- Middle housing of a 3 kW servo motor. It holds the stator, joins the two end parts and carries heat away.
- Datum: front joint face and shaft axis. The rear joint face is 74.5 mm behind.
- Stator: steel, 160 mm across, 60 long, starting 13 mm behind the datum. It must stay tight up to about 110 °C.
- Each end part has a recess of 166 H7, 5.3 deep. Both joints are IP67.
- Four M8 screws enter each end on a 184 mm circle, at 30° above horizontal on the right, seen from the rear, and every 90° from there; they reach 15 mm in at the front and 17 at the rear.
- Four M12 bolts with 24 mm washers pass outside it, on a 200 mm circle at 45°.
- Loads: 42.9 N m about the axis; 2.3 kN sideways, 83.5 mm behind the datum.
- Takes M8 lifting eyes with threads up to 15 mm; the motor weighs 16 kg.
- Stays within 176 mm square.
- 12,000 a year; other lengths will follow.

Other lengths are coming, so the frame is a 6063-T6 extrusion, sawn to length. The section is a cross 175 mm across over a 174 mm barrel. Its cut-back corners leave 13 mm from each M12 bolt's centre to the barrel, and the washer needs 12. Ports for the M8 screws are extruded at tap size and threaded 20 mm deep.

The bore is 160.04 mm, which leaves a 7 mm barrel wall. It steps to 158 mm at the front as a stop for the stator. The stator is bonded in and cured at 130 °C, so the cooled aluminium grips it at any working heat.

Each end has a 165.96 mm spigot, 5 mm long, with a groove for a 1.5 mm O-ring. Groove and recess leave 1.17 mm, a squeeze of 22%. The spigots are finished after the cure, because the grip distorts them.

Two M8 holes in opposite corners are threaded 16 mm deep for the eyes, and drain into the grooves along the outside.

The part in FreeCAD (millimetres):

```python
"""Frame. The front joint face lies on z = 0, Z points to the rear and Y is up.

Names that end in _AT are distances behind the motor's mounting face, which lies 18.5 in front of the front joint face.
"""

import FreeCAD as App
import Part
from FreeCAD import Vector
from math import cos, hypot, radians, sin, tan

PITCH = {2: 0.4, 2.5: 0.45, 3: 0.5, 4: 0.7, 5: 0.8, 8: 1.25}
TAP_DRILL = {2: 1.6, 2.5: 2.05, 3: 2.5, 4: 3.3, 5: 4.2, 8: 6.8}
DRILL_POINT = 140
SPIGOT_L, SPIGOT_PLAY = 5, 0.04
GROOVE_W = 2.15
GROOVE_DEPTH = 1.15
GROOVE_LAND = 1.4
LEAD_IN = 0.5
WALL = 6
FRAME_AT = 18.5
BRACKET_AT = 93
FRAME, BARREL, LOBE, LOBE_R = 175, 174, 56, 2
FRAME_L = BRACKET_AT - FRAME_AT
FLUTE_Y, FLUTE_W, FLUTE_WALL, FLUTE_VEE = 35.5, 10, 5.5, 120
BODY_PCD, BODY_ANGLE = 184, 30
EYE_AT = 66
EYE_Y = BODY_PCD / 2 * cos(radians(BODY_ANGLE))
FRONT_BORE = 158
REAR_BORE = 160.04
RECESS_D = 166
BODY_THREAD = 20
STACK_AT = 31.5


def polar(r, angle):
    return r * cos(radians(angle)), r * sin(radians(angle))


def square_of(d, angle):
    """Four places on a circle."""
    return [polar(d / 2, angle + 90 * k) for k in range(4)]


def lean(height, angle):
    return height * tan(radians(angle))


def revolved(*points):
    """A solid turned about Z, from (diameter, z) points."""
    corners = [Vector(d / 2, 0, z) for d, z in points]
    section = Part.Face(Part.makePolygon(corners + corners[:1]))
    return section.revolve(Vector(0, 0, 0), Vector(0, 0, 1), 360)


def spigot(d, seat, way):
    """(diameter, z) points of a spigot with its O-ring groove, from its root to its end."""
    root, near, far = d - 2 * GROOVE_DEPTH, seat + way * GROOVE_LAND, seat + way * (GROOVE_LAND + GROOVE_W)
    end = seat + way * SPIGOT_L
    return [(d, seat), (d, near), (root, near), (root, far), (d, far), (d, end - way * LEAD_IN), (d - 2 * LEAD_IN, end)]


def drill_depth(size, thread):
    """To the end of the full diameter, under a thread of that depth."""
    return thread + 2 * PITCH[size]


def point_length(d):
    return lean(d / 2, 90 - DRILL_POINT / 2)


def tapped_hole(size, thread):
    """A blind tapped hole that runs down from z = 0."""
    core, depth = TAP_DRILL[size], drill_depth(size, thread)
    return revolved((0, 0), (size, 0), (size, -thread), (core, -thread), (core, -depth), (0, -depth - point_length(core)))


def block(width, height):
    """A box of the frame's length, centred on Z."""
    return Part.makeBox(width, height, FRAME_L, Vector(-width / 2, -height / 2, 0))


def long_edges(shape, wanted):
    """The edges along Z whose x and y pass the test."""
    return [e for e in shape.Edges
            if abs(e.CenterOfMass.z - FRAME_L / 2) < 0.01 and wanted(abs(e.CenterOfMass.x), abs(e.CenterOfMass.y))]


def body_outline(blend):
    """The body of the frame: a cross over a circle."""
    outline = block(FRAME, 2 * LOBE).fuse(block(2 * LOBE, FRAME)).removeSplitter()
    outline = outline.makeFillet(LOBE_R, long_edges(outline, lambda x, y: max(x, y) > LOBE + 1))
    barrel = Part.makeCylinder(BARREL / 2, FRAME_L).common(block(FRAME - 2 * WALL, FRAME - 2 * WALL))
    outline = outline.fuse(barrel).removeSplitter()
    return outline.makeFillet(blend, long_edges(outline, lambda x, y: abs(hypot(x, y) - BARREL / 2) < 0.01))


def frame_section():
    """The extruded section, with a port at tap size for each body screw."""
    section = body_outline(1)
    half, root = FLUTE_W / 2, FLUTE_WALL + lean(FLUTE_W / 2, 90 - FLUTE_VEE / 2)
    flutes = []
    for middle in (-FLUTE_Y, FLUTE_Y):
        points = [(1, half), (-FLUTE_WALL, half), (-root, 0), (-FLUTE_WALL, -half), (1, -half), (1, half)]
        profile = Part.makePolygon([Vector(FRAME / 2 + x, middle + y, 0) for x, y in points])
        flute = Part.Face(profile).extrude(Vector(0, 0, FRAME_L))
        flutes += [flute.rotated(Vector(0, 0, 0), Vector(0, 0, 1), 90 * k) for k in range(4)]
    section = section.cut(flutes)
    section = section.makeFillet(0.5, long_edges(section, lambda x, y: abs(min(x, y) - FLUTE_Y) < half + 0.1))
    return section.cut([Part.makeCylinder(TAP_DRILL[8] / 2, FRAME_L, Vector(x, y, 0)) for x, y in square_of(BODY_PCD, BODY_ANGLE)])


FRAME_BORES = [(REAR_BORE + 1, FRAME_L + SPIGOT_L), (REAR_BORE, FRAME_L + SPIGOT_L - 1), (REAR_BORE, STACK_AT - FRAME_AT), (FRONT_BORE, STACK_AT - FRAME_AT), (FRONT_BORE, -SPIGOT_L)]
FRAME_SPIGOT_D = RECESS_D - SPIGOT_PLAY
FRAME_SPIGOTS = [spigot(FRAME_SPIGOT_D, 0, -1), spigot(FRAME_SPIGOT_D, FRAME_L, 1)]
EYE_MOUTH, EYE_THREAD = 10, 16  # an M8 eye bolt of DIN 580 or JIS B1168 seats on its collar; the hole drains into the flute
EYE_HOLES = [(Vector(side * LOBE, side * EYE_Y, EYE_AT - FRAME_AT), Vector(side, 0, 0)) for side in (-1, 1)]  # for lifting eyes


def make_frame():
    frame = frame_section()
    spigots = revolved((0, -SPIGOT_L), *FRAME_SPIGOTS[0][::-1], *FRAME_SPIGOTS[1], (0, FRAME_L + SPIGOT_L))
    frame = frame.fuse(spigots).removeSplitter()
    frame = frame.cut(revolved((0, FRAME_L + SPIGOT_L), *FRAME_BORES, (0, -SPIGOT_L)))
    frame = frame.cut([Part.makeCylinder(8 / 2, BODY_THREAD, Vector(x, y, z))
                       for x, y in square_of(BODY_PCD, BODY_ANGLE) for z in (0, FRAME_L - BODY_THREAD)])
    for mouth, out in EYE_HOLES:
        place = App.Placement(mouth, App.Rotation(Vector(0, 0, 1), out))
        frame = frame.cut(tapped_hole(8, EYE_THREAD).transformed(place.toMatrix()))
        frame = frame.cut(Part.makeCone(EYE_MOUTH / 2, 8 / 2, (EYE_MOUTH - 8) / 2, mouth, -out))
    return frame


result = make_frame()
Part.show(result)
```
